Behind this lid are the welding brushes of a positioner, which a fitter changes every so often. It also lets the customer's air and gas hoses out of the column. We need 100 a year.

Zero is the middle of the opening in the column's flat rear wall: 360 mm wide and 280 high. The wall has six M6 threads in two rows, 155 mm above and below zero, at 0 and 195 mm to each side. Another cover begins 170 mm below zero, so stay above it.

The hoses come straight back about 100 mm below zero, in a bundle of up to 25 mm. A rubber grommet protects them; it snaps into a 40 mm hole, has a 3 mm groove and is 48 mm across. The hoses get pulled and twisted by the turning fixture, and that must not reach the grommet. Dust must stay out.

A flat lid that overlaps the opening should keep dust out at its edge without a seal, which is to be tested. It measures 420 × 330 mm, so it laps the wall by 30 mm at the sides and 25 at top and bottom. Its lower edge is 165 mm below zero, 5 clear of the next cover. The corners are R10.

The grommet's groove sets the thickness at 3 mm, which is also stiff enough across the opening. The lid is laser cut from DC01 and needs no bend.

Six 8 mm holes lie over the M6 threads, with 1 mm of play all round, so the lid goes back on easily after each brush change.

The 40 mm hole for the grommet is 100 mm below the middle. The hoses are tied to a plate inside the column, because a cable tie through slots in the lid would fail. Even 44 mm to one side, clear of the grommet's rim, it draws the hoses flat against the lid, with the middle of a 25 mm bundle only 12.5 mm from the sheet, and from there they can't turn square into the hole without bearing on the grommet. Such slots also open into the column, so dust gets in beside the tie.

The plate is flat, 3 mm thick and 80 wide, of the same steel as the lid. It is welded on edge to the lid's inner face and stands 100 mm into the column. Its upper face is 13 mm below the line of the hole's middle, so a 25 mm bundle on it lies only 0.5 mm off that line. A gap 50 mm wide and 20 deep keeps it 4 mm clear of the grommet's rim. That leaves two feet of 15 mm, and welds as short as that hardly warp the lid. The plate has two pairs of 10 × 4 mm slots, 16 mm apart, 70 and 90 mm from the lid. Two ties there hold the hoses before they reach the grommet, and they run nearly straight through it. The plate's far end is rounded, so it doesn't cut the hoses.

At a brush change the lid comes straight back by 100 mm, with the hoses on it, until the plate is out, and then 390 mm aside to clear the opening. The hoses need about 500 mm of slack for that on the fixture's side, or must be undone there first.

The part in build123d (millimetres):

```python
"""Access cover."""

from build123d import *

opening_w = 360
access_z, access_opening_h = 1295, 280
lid_t = 3
lid_lap = 30
lid_screw_lap = 15
lid_r = 10
lid_hole = 8
hose_way_z = 1195
hose_way_d = 40
tie_slot, tie_pitch, tie_depths = (10, 4), 16, (70, 90)  # two slots for each cable tie round the hoses, and the ties' distances from the lid
tie_plate_w, tie_plate_length, tie_plate_t, tie_plate_drop = 80, 100, 3, 13  # welded on edge inside the lid, below the hoses
tie_plate_gap = (50, 20)  # clears the grommet's rim


def lid_screws(opening_h, columns=(-1, 0, 1)):
    """Screws round an opening of the rear wall, about its middle."""
    return [(i * (opening_w / 2 + lid_screw_lap), j * (opening_h / 2 + lid_screw_lap)) for j in (-1, 1) for i in columns]


def lid_outline(opening_h):
    with BuildSketch() as outline:
        RectangleRounded(opening_w + 2 * lid_lap, opening_h + 2 * lid_screw_lap + 20, lid_r)
        with Locations(*lid_screws(opening_h)):
            Circle(lid_hole / 2, mode=Mode.SUBTRACT)
    return outline.sketch


with BuildPart() as cover:
    with BuildSketch():
        add(lid_outline(access_opening_h))
        with Locations((0, hose_way_z - access_z)):
            Circle(hose_way_d / 2, mode=Mode.SUBTRACT)
    extrude(amount=lid_t)
    with BuildSketch(Plane.XZ.offset(access_z - hose_way_z + tie_plate_drop)):
        Rectangle(tie_plate_w, tie_plate_length, align=(Align.CENTER, Align.MAX))
        Rectangle(*tie_plate_gap, align=(Align.CENTER, Align.MAX), mode=Mode.SUBTRACT)
        with Locations(*[(0, -depth) for depth in tie_depths]), GridLocations(tie_pitch, 0, 2, 1):
            SlotOverall(*tie_slot, rotation=90, mode=Mode.SUBTRACT)
    extrude(amount=tie_plate_t)
    fillet(cover.faces().sort_by(Axis.Z)[0].edges().filter_by(Axis.X), 1)  # the hoses cross this end

result = cover.part
```
